Two bearing plates carry each wheel axle of a field robot. I need a tie that holds them 109 mm apart, face to face, and lines them up with each other.

Both plates are 6 mm thick and have a reamed hole of 10.00 to 10.02 mm for the tie. Fixings can be reached from the outer side of each plate only. A drive chain runs past, square to the tie, and its top edge is 15.5 mm below the tie's axis, so leave room for the chain to jump about.

When the robot turns on the spot the wheel pushes sideways. Take 580 N along the tie, in either direction. It sits inside the body among chain oil and dust. Quantity: four a year.

Distance and alignment both come from one turned piece of 6061-T6 bright bar. The body is 16 mm across and 109 mm between its shoulders, and the shoulders set the spacing. Its surface stays 7.5 mm above the chain.

A 9.97 mm spigot at each end enters the reamed hole with 0.03 to 0.05 mm of play. It is 5 mm long in a 6 mm plate. Standing 1 mm short of the outer face, it lets a washer and screw clamp the plate on the shoulder instead of on the spigot's end.

Each end is tapped M6, 16 mm deep, since the fixings come from outside. The thinnest section is the spigot round that thread: π/4 × (9.97² − 6²) = 50 mm². The 580 N gives 12 MPa there. Chamfers of 0.5 mm lead the spigots in.

The part in CadQuery (millimetres):

```python
"""Plate spacer."""

import cadquery as cq

FRAME_W = 540
RAIL = 30
INNER_Y = 104  # inner rails under the batteries
BAY_Y = FRAME_W / 2 - RAIL  # inside face of the side rails
PLATE_T = 6  # bearing plates
OUTER_PLATE_Y, INNER_PLATE_Y = BAY_Y - PLATE_T, INNER_Y + RAIL / 2  # their inboard faces
SPACER_D, SPACER_TAP, SPIGOT_HOLE, SPIGOT_L, SPIGOT_PLAY = 16, 16, 10, 5, 0.03
SPACER_L = OUTER_PLATE_Y - INNER_PLATE_Y - PLATE_T


def spigot_bar():
    """Its spigots locate an axle's two plates on each other."""
    bar = cq.Workplane("XY").circle(SPACER_D / 2).extrude(SPACER_L).edges("%CIRCLE").chamfer(0.5)
    spigots = (
        cq.Workplane("XY", origin=(0, 0, -SPIGOT_L))
        .circle((SPIGOT_HOLE - SPIGOT_PLAY) / 2)
        .extrude(SPACER_L + 2 * SPIGOT_L)
        .edges("%CIRCLE")
        .chamfer(0.5)
    )
    return bar.union(spigots)


spacer = spigot_bar()
for end in ("<Z", ">Z"):
    spacer = spacer.faces(end).workplane().cboreHole(5, 6, SPACER_TAP, SPACER_TAP + 4)  # M6

result = spacer
```
